- Closes the screw hole in the middle of a toy-sized wheel, and comes off whenever the wheel does.
- The hole, measured from the seat for the cap: a recess 6.6 across and 0.9 deep outwards, and a bore of 5.4 inwards. The wheel screw's head, 5 across, begins 1.7 below the seat.
- A notch 1.8 wide and 0.8 deep passes under the seat from one side, for a small blade.
- It has to stay in while the wheel turns at 450 rpm, and survive repeated removal by teachers.
- 12,000 a year, indoors.

A hard plug this small could scar the bore when levered out. A soft one can squeeze past its own barb, so I mould it in TPE. The same softness keeps the tool simple: two plates parted under the head, with the barb stripped out instead of freed by slides.

The head is 6.3 across, 0.15 clear of the recess all round. At 1 mm thick it stands 0.1 proud, with a rounded edge.

The skirt is 1.5 long and stops 0.2 short of the screw's head. Its ring barb measures 5.8 in the 5.4 bore, so it is squeezed by 0.2 a side. The skirt is hollow, with a wall of 0.8 at its end, and can fold inwards as the cap goes in or out.

CAD program (CadQuery, mm):

```python
"""Hub cap."""

import cadquery as cq

CAP_D = 6.3
CAP_T = 1
CAP_BORE = 5.4
CAP_SKIRT = 1.5
CAP_GRIP = 0.4

cap = cq.Workplane("XY").circle(CAP_D / 2).extrude(CAP_T).faces(">Z").edges().fillet(0.5)

# skirt with a ring barb
bore, barb = CAP_BORE / 2, (CAP_BORE + CAP_GRIP) / 2
skirt = (
    cq.Workplane("XZ")
    .polyline(
        [
            (bore - 1.1, 0),
            (bore - 1, -CAP_SKIRT),
            (bore - 0.2, -CAP_SKIRT),
            (barb, -0.5 * CAP_SKIRT),
            (barb, -0.3 * CAP_SKIRT),
            (bore, -0.2 * CAP_SKIRT),
            (bore, 0),
        ]
    )
    .close()
    .revolve(360, (0, 0, 0), (0, 1, 0))
)

result = cap.union(skirt)
```
